A small robot's drive wheel turns on a standing steel shaft, which lies in a round seat, open at the top, in an aluminium arm. This part holds the shaft down and keeps it from turning. Heights are from the shaft's axis.

- Shaft: 17 mm diameter, with a flat 7 mm above the axis and 9.6 mm wide.
- The flat ends in a step level with the arm's outer face. The step must stop against this part, to set the wheel's place.
- Arm: 30 mm wide along the shaft; its top face is 6.5 mm above the axis.
- Four M6 threads, 12 mm deep, at 16 mm along the shaft by 32 mm across it, tightened to 10 N m.
- A wall of the arm rises 27 mm to one side of the axis.
- Motor reaction: 15 N m peak about the shaft, both ways.
- 200 a year.

The part is a short beam, loaded by the shaft's flat in the middle and by the screws 16 mm to each side. At 10 N m an M6 screw pulls with about 8.3 kN, so four give 33 kN.

The underside is plain. It lands on the flat and leaves 0.5 mm above the arm, so all the clamp force reaches the shaft. The flat would lift only at 33 kN x 9.6 mm / 6 = 53 N m, well above 15.

Thickness follows from bending: 224 N m over 30 x 15² / 6 mm³ is 199 MPa, under the 240 or so at which 6061-T6 yields. At 12 mm it would be 311 MPa and the cap would bend.

The 30 mm width matches the arm, so the outer face meets the shaft's step. The 50 mm length leaves 2 mm to the wall. It is sawn from flat bar, and four 6.6 mm holes are drilled in a jig; nothing needs milling.

The part in build123d (millimetres):

```python
"""Clamp cap. x runs along the shaft; z = 0 is the underside, 7 mm above the shaft's axis."""

from build123d import *

def grid(centre, x, y):
    """Four places at the corners of x by y about a centre."""
    return [(centre[0] + i * x / 2, centre[1] + j * y / 2) for j in (-1, 1) for i in (-1, 1)]


CLEAR = {3: 3.4, 4: 4.5, 5: 5.5, 6: 6.6, 8: 9}
CARRIER_W = 30
CAP_L = 50
CAP_T = 15
CAP_HOLES = grid((0, 0), 16, 32)
LOW = (Align.CENTER, Align.CENTER, Align.MIN)


def holes(spots, d, z=0):
    """Upright through holes in the piece that is being built."""
    with Locations(*[(x, y, z) for x, y in spots]):
        Hole(d / 2)


with BuildPart() as cap:
    Box(CARRIER_W, CAP_L, CAP_T, align=LOW)
    holes(CAP_HOLES, CLEAR[6])

result = cap.part
```
